- 100 a year are needed of a part that keeps a thin hatch in a drone's wing flat on its seal, and centres it in its frame.
- Datum: x from the aircraft's centreline, y aft, depth measured inward from the wing's outer face; mm.
- Hatch: 1 mm plastic sheet, x 338.5 to 443.5, y 165.5 to 254.5, curved like the wing, with square corners. The part is bonded to its inner face.
- Opening that the hatch lies in: x 338 to 444, y 165 to 255, with 1.5 mm corner radii.
- Frame: its clear opening is x 345 to 437, y 172 to 248, with 3 mm corner radii. The lip round it lies at depths 2 to 4.2.
- Foam seal on the lip, outside that opening.
- Four turn buttons press on the hatch's edge with about 19 N each. They turn on screws beside it, at x 356 and 426, y 160.5 and 259.5.
- Removed by hand in the field; damp, up to 45 °C.

A 1 mm sheet held at four points would bow between them and lift off its seal. A ring on its inner face stops that, and can also do the centring.

The ring is 3 mm wide and 5 mm deep. Stiffness grows with the cube of depth, so it is roughly a hundred times as stiff as the same width of hatch sheet.

Outside it measures 91.4 x 75.4 mm, which leaves 0.3 mm to the frame all round. The hatch drops in easily, yet can't slide out from under its buttons. The sheet's edge has 0.5 mm to its opening, so with 0.7 mm round the ring the sheet would touch first, and the ring wouldn't centre it. The hatch's square corners have only about 0.1 mm, and would touch before the ring even now. So I ask the hatch's designer to round them to 1 mm, which gives them 0.5 mm too; the centring depends on it. The ring starts 0.15 mm under the sheet, for glue, and reaches a depth of 6.15 mm. That is almost 2 mm past the frame's lip, so it engages before the buttons are turned.

Its faces follow the wing's curve. I print it from nylon powder, which needs no tool for a curved shape at 100 a year. PA12 is tough enough for handling in the field.

The model, in CadQuery:

```python
"""Left root rim, for a hatch in the wing's lower skin. x and y are the brief's; z is up from the chord plane, so depth runs toward +z."""

import math
import cadquery as cq

BOND = 0.15
PLAN = [(0, 22, 682, 76, 18), (160, 31, 664, 73, 17), (322, 60, 606, 62, 14), (480, 103, 539, 45, 8), (600, 145, 501, 40, 4), (700, 181, 488, 37, 1.5), (800, 219, 499, 34, 0),
        (1000, 297, 551, 29, 0), (1200, 375, 603, 23, 0), (1300, 415, 629, 20, 0), (1400, 465, 655, 17, 0), (1500, 528, 681, 14, 0), (1600, 604, 706, 9, 0)]
CAMBER = 0.17  # of the thickness, well forward as a tailless wing needs it
SKIN = 0.5
STATION_STEP = 40
ROOT_BAY = (338, 444, 165, 255)  # in each wing, under its loom
HATCH_T = 1
FRAME_LIP = 7
RIM_W = 3
RIM_DEEP = 5
RIM_PLAY = 0.3  # less than the 0.5 between the hatch and its opening, so that the ring meets its frame first


def station(x):
    """Leading edge, trailing edge, thickness and hump at x, on a fair curve through PLAN."""
    rows, x = [(-PLAN[1][0], *PLAN[1][1:]), *PLAN], abs(x)
    k = max(i for i in range(1, len(rows) - 1) if rows[i][0] <= x)

    def slope(i, n):
        a, b, c = rows[i - 1], rows[i], rows[min(i + 1, len(rows) - 1)]
        before = (b[n] - a[n]) / (b[0] - a[0])
        return before if c is b else (before * (c[0] - b[0]) + (c[n] - b[n]) / (c[0] - b[0]) * (b[0] - a[0])) / (c[0] - a[0])

    h = rows[k + 1][0] - rows[k][0]
    t = (x - rows[k][0]) / h
    return tuple((1 + 2 * t) * (1 - t) ** 2 * rows[k][n] + t * (1 - t) ** 2 * h * slope(k, n) + t * t * (3 - 2 * t) * rows[k + 1][n] + t * t * (t - 1) * h * slope(k + 1, n) for n in (1, 2, 3, 4))


def contour(x, u, side, inset=0):
    """y and z of the upper (side 1) or lower face at the chord fraction u squared, inset under it. NACA four-digit thickness."""
    lead, trail, thick, hump = station(x)

    def outer(u):
        s = u * u
        half = 5 * thick * (0.2969 * u - 0.126 * s - 0.3516 * s**2 + 0.2843 * s**3 - 0.1036 * s**4) + SKIN * s + (side > 0) * hump * 4.2 * u * (1 - s) ** 3
        return lead + (trail - SKIN - lead) * s, side * half + CAMBER * thick * 256 / 27 * s * (1 - s) ** 3

    (y, z), (ya, za), (yb, zb) = outer(u), outer(u - 1e-4), outer(u + 1e-4)
    step = math.hypot(yb - ya, zb - za)
    return y + side * inset * (zb - za) / step, z - side * inset * (yb - ya) / step


def knot_at(x, y, side, inset=0):
    low, high = 0, 1
    for _ in range(30):
        middle = (low + high) / 2
        low, high = (middle, high) if contour(x, middle, side, inset)[0] < y else (low, middle)
    return low


def height(x, y, side, inset=0):
    return contour(x, knot_at(x, y, side, inset), side, inset)[1]


def stations(x0, x1):
    count = max(round((x1 - x0) / STATION_STEP), 3)
    return [x0 + (x1 - x0) * k / count for k in range(count + 1)]


def layer_line(x, y0, y1, side, inset):
    steps = [k / 8 for k in range(9)]
    ys = [y0 + (y1 - y0) * t for t in steps]
    return cq.Edge.makeSpline([cq.Vector(x, y, height(x, y, side, inset)) for y in ys], parameters=steps)


def layer(bay, outer, inner, side=-1):
    """A layer that follows a skin over the rectangle bay, between two insets."""
    x0, x1, y0, y1 = bay
    sections = []
    for x in stations(x0, x1):
        a = layer_line(x, y0, y1, side, outer)
        b = layer_line(x, y0, y1, side, inner)
        sections.append(cq.Wire.assembleEdges([
            a,
            cq.Edge.makeLine(a.endPoint(), b.endPoint()),
            b,
            cq.Edge.makeLine(b.startPoint(), a.startPoint()),
        ]))
    return cq.Workplane(obj=cq.Solid.makeLoft(sections))


def middle(bay):
    return (bay[0] + bay[1]) / 2, (bay[2] + bay[3]) / 2


def through(bay, by, radius=3):
    """A prism through the whole wing, on the bay's rectangle grown by a margin, with round corners."""
    return (
        cq.Workplane("XY", origin=(*middle(bay), 0))
        .rect(bay[1] - bay[0] + 2 * by, bay[3] - bay[2] + 2 * by)
        .extrude(100, both=True)
        .edges("|Z")
        .fillet(radius)
    )


def hatch_rim(bay, wide=RIM_W, deep=RIM_DEEP):
    """A ring bonded inside a hatch: it stiffens the edge between the fasteners, and locates the hatch in its frame once the hatch's corners are rounded"""
    return (
        layer(bay, HATCH_T + BOND, HATCH_T + BOND + deep)
        .intersect(through(bay, -RIM_PLAY - FRAME_LIP))
        .cut(through(bay, -RIM_PLAY - wide - FRAME_LIP))
    )


result = hatch_rim(ROOT_BAY)
```
